This robot fogs rooms with disinfectant. It has no handle, so people push it by its touch screen. You design the rear half of the screen's housing, which joins it to the post.

- Front half: 210 x 138 mm, corners R20, 8 mm deep. Four 2.9 mm tapping screws from behind, on a 193 x 84 mm pattern, into bosses that end 12 mm from the front.
- Display: 184 x 110 x 5 mm, its rear face 8.9 mm behind the housing's front. It must be pressed forward onto a gasket. Electronics fill the middle behind it, 140 x 70 mm and centred 10 mm above the display's middle, to 20 mm from the front.
- The front leans back 30 degrees. Its centre is 65.5 mm above the post's flat top.
- Post: 100 mm wide, 13 mm deep and slightly bowed. Two M5 threads lie 22 mm to each side, 16.7 mm nearer the user than the front's centre. A plug needing a 16 mm hole comes up 38 mm to the right, 14 mm nearer the user than the front's centre.

Load: 100 N forward at the top edge. Whole housing at most 40 mm deep. 300 a year; a mould is approved.

The push decides the shape. The top edge is about 125 mm above the post, so 100 N puts 12.5 N m into the foot, and two screws in one line can't resist that by themselves.

The foot is a 3.5 mm floor in a notch that fits over the post's top. Six ribs inside tie it to the back wall; four of them flank the screws. They run up behind the display and stay clear of it. They are 1.2 mm thick at the crest, but their draft brings them to 1.7 mm at the back wall. That is 68% of its 2.5 mm, over the usual 60%, so faint sink marks can show on the back. The mould is textured there, which helps to hide them. The side walls stay smooth, as a texture could scuff on their slight draft when the part leaves the mould. The ribs' roots are rounded where stress gathers. I still expect the top to give 8 to 9 mm at 100 N, which is to be tested.

ABS is tough and moulds well at this size. The walls have 1 degree of draft, and the housing is 36 mm deep in all. Four more ribs press on the display's edges, and screw wells reach the front half's bosses.

The two screw holes and the 16 mm lead hole lie at an angle to the mould's draw, so they are drilled afterwards.

The lead hole is wider than the post is deep, so by itself it would leave a slit up to 3 mm wide ahead of the post, and fog could reach the electronics through it. A slit plug of closed-cell foam, 18 mm across and 8 mm long with a 5 mm bore for the lead, closes the hole. It is pushed in from the front, round the lead, before the display goes in.

The model, in CadQuery:

```python
"""Screen back. The outside of its back wall is textured.

The origin is the centre of the housing's front, with +z toward the user and +y up the screen. SCREEN_AT and the post's sizes are the robot's: heights from the floor, the rest from the upright axis about which the post is bowed.
"""

import math
import cadquery as cq

MOULD_DRAFT = 1
POST_W = 100
POST_IN = 174.5
POST_OUT = 187.5
POST_TOP = 803.5
POST_PORT_X = 22
POST_LEAD_X = 38
LEAD_HOLE = 16  # a slit foam plug closes it round the lead
LEAD_HOLE_R = 179.5
POST_MID, POST_PLAY = (POST_IN + POST_OUT) / 2, 0.4
SCREEN_AT, SCREEN_LEAN = (0, -163, 869), 30
SCREEN_W, SCREEN_H, SCREEN_T, SCREEN_CORNER, SCREEN_WALL = 210, 138, 36, 20, 2.5
BEZEL_T = 8
BACK_EDGE = 6
DISPLAY_W = 184
DISPLAY_T = 5
DISPLAY_Z = -3.9
SCREEN_SCREW_PITCH, SCREEN_BOSS_Z, SCREW_WELL, WELL_FLOOR, BOSS_WALL, FOOT_T = (193, 84), -12, 6.2, 3, 1.5, 3.5
FOOT_RIB_T, FOOT_RIB_DRAFT, FOOT_RIB_ROOT, FOOT_RIB_X = 1.2, 0.6, 0.6, (5, POST_PORT_X - 6.25, POST_PORT_X + 6.25)
FOOT_RIB_Z, FOOT_RIB_KNEE_Y, FOOT_RIB_WAIST, FOOT_RIB_END_Z = -9.5, -45, (-26, -21), -28  # their crest stays clear of the display
CLEAR = {3: 3.4, 4: 4.5, 5: 5.5, 6: 6.6, 8: 9}  # ISO 273, medium
BOARD_HOLE = 3.2


def polar(radius, bearing):
    return radius * math.sin(math.radians(bearing)), -radius * math.cos(math.radians(bearing))


def corners(pitch, at=(0, 0)):
    return [(at[0] + i * pitch[0] / 2, at[1] + j * pitch[1] / 2) for i in (-1, 1) for j in (-1, 1)]


def subtended(half_width, radius):
    return math.degrees(math.asin(half_width / radius))


SIDES = (-1, 1)
POST_PORTS = [polar(POST_MID, side * subtended(POST_PORT_X, POST_MID)) for side in SIDES]
POST_LEAD_BEARING = subtended(POST_LEAD_X, POST_MID)
SCREEN_LEAD = polar(LEAD_HOLE_R, POST_LEAD_BEARING)
SCREEN = cq.Location(SCREEN_AT, (1, 0, 0), 90 - SCREEN_LEAN)


def level(height):
    """The robot's horizontal plane at a height from the floor, in the screen's frame."""
    return cq.Plane(SCREEN.inverse * cq.Location((0, 0, height)))


def spread(length, draft):
    return length * math.tan(math.radians(draft))


def flared_blocks(width, height, z, draft, places):
    """Blocks that start at z and widen toward the back."""
    grown = 2 * spread(SCREEN_T, draft)
    block = (
        cq.Workplane("XY")
        .rect(width, height)
        .workplane(offset=-SCREEN_T)
        .rect(width + grown, height + grown)
        .loft(ruled=True)
        .val()
    )
    return (
        cq.Workplane("XY", origin=(0, 0, z))
        .pushPoints(places)
        .eachpoint(lambda loc: block.moved(loc), True, True)
    )


def screen_outline(inset):
    return (
        cq.Sketch()
        .rect(SCREEN_W - 2 * inset, SCREEN_H - 2 * inset)
        .vertices()
        .fillet(SCREEN_CORNER - inset)
    )


SCREEN_SCREWS = corners(SCREEN_SCREW_PITCH)


def back_body(inset):
    """The screen's back with the notch in which the post seats, or with an inset, the room inside it."""
    above_post = cq.Workplane(level(POST_TOP + inset * FOOT_T / SCREEN_WALL)).box(
        3 * SCREEN_W, 3 * SCREEN_W, 3 * SCREEN_W, centered=(True, True, False)
    )
    notch = flared_blocks(
        POST_W + 2 * (POST_PLAY + inset), 2 * SCREEN_H, -BEZEL_T, MOULD_DRAFT, [(0, 0)]
    ).cut(above_post)
    depth = SCREEN_T - BEZEL_T - inset
    body = (
        cq.Workplane("XY", origin=(0, 0, -BEZEL_T))
        .placeSketch(
            screen_outline(inset),
            screen_outline(inset + spread(depth, MOULD_DRAFT)).moved(cq.Location((0, 0, -depth))),
        )
        .loft()
        .faces("<Z")
        .edges()
        .fillet(BACK_EDGE - inset)
        .cut(notch)
    )
    heel = body.faces("<Z").edges(cq.selectors.NearestToPointSelector((0, 0, 0)))
    return heel.fillet(BACK_EDGE - inset)  # where the post's seat meets the back


def screw_wells(grown):
    """The wells in which the bezel's screws sit, or the bosses round them."""
    radius = SCREW_WELL / 2 + grown
    well = cq.Solid.makeCone(
        radius, radius + spread(SCREEN_T, MOULD_DRAFT), SCREEN_T, cq.Vector(0, 0, 0), cq.Vector(0, 0, -1)
    )
    return (
        cq.Workplane("XY", origin=(0, 0, SCREEN_BOSS_Z - WELL_FLOOR + grown * WELL_FLOOR / BOSS_WALL))
        .pushPoints(SCREEN_SCREWS)
        .eachpoint(lambda loc: well.moved(loc), True, True)
    )


def foot_ribs():
    """The robot is pushed by its screen. These ribs flank the post's screws and tie the foot to the back."""
    end = SCREEN_H / 2
    side_view = (
        cq.Workplane("YZ", origin=(-POST_W / 2, 0, 0))
        .polyline([
            (-end, -SCREEN_T),
            (end, -SCREEN_T),
            (end, FOOT_RIB_END_Z),
            FOOT_RIB_WAIST,
            (FOOT_RIB_KNEE_Y, FOOT_RIB_Z),
            (-end, FOOT_RIB_Z),
        ])
        .close()
        .extrude(POST_W)
        .edges(cq.selectors.NearestToPointSelector((0, *FOOT_RIB_WAIST)))
        .fillet(10)
    )
    places = [(side * x, 0) for side in SIDES for x in FOOT_RIB_X]
    return (
        flared_blocks(FOOT_RIB_T, SCREEN_H, FOOT_RIB_Z, FOOT_RIB_DRAFT, places)
        .intersect(side_view)
        .intersect(back_body(1))
    )


def screen_back_moulding():
    room = back_body(SCREEN_WALL)
    ribs = foot_ribs()
    lining = cq.Compound.makeCompound(room.faces().vals())

    def at_rib_root(edge):
        """Whether a rib meets the inside of the wall along this edge."""
        middle = cq.Vertex.makeVertex(*edge.positionAt(0.5).toTuple())
        return ribs.val().distance(middle) < 1e-3 and lining.distance(middle) < 1e-3

    back = back_body(0).cut(room).union(ribs).edges().filter(at_rib_root).fillet(FOOT_RIB_ROOT)

    # bosses, their webs, and the ribs that press the display on its gasket
    webs = flared_blocks(5, 4, SCREEN_BOSS_Z, 0.6, corners((SCREEN_W - 5, SCREEN_SCREW_PITCH[1])))
    display_ribs = flared_blocks(1.2, 20, DISPLAY_Z - DISPLAY_T, 0.6, corners((DISPLAY_W - 30, SCREEN_H - 20)))
    bosses = screw_wells(BOSS_WALL).union(webs).union(display_ribs).intersect(back_body(1))

    board_holes = (
        cq.Workplane("XY", origin=(0, 0, SCREEN_BOSS_Z))
        .pushPoints(SCREEN_SCREWS)
        .circle(BOARD_HOLE / 2)
        .extrude(-WELL_FLOOR)
    )
    return back.union(bosses).cut(screw_wells(0)).cut(board_holes)


post_holes = cq.Workplane(level(POST_TOP - 1)).pushPoints(POST_PORTS).circle(CLEAR[5] / 2).extrude(FOOT_T + 2)
lead_hole = cq.Workplane(level(POST_TOP - 1)).pushPoints([SCREEN_LEAD]).circle(LEAD_HOLE / 2).extrude(FOOT_T + 2)

result = screen_back_moulding().cut(post_holes).cut(lead_hole)
```
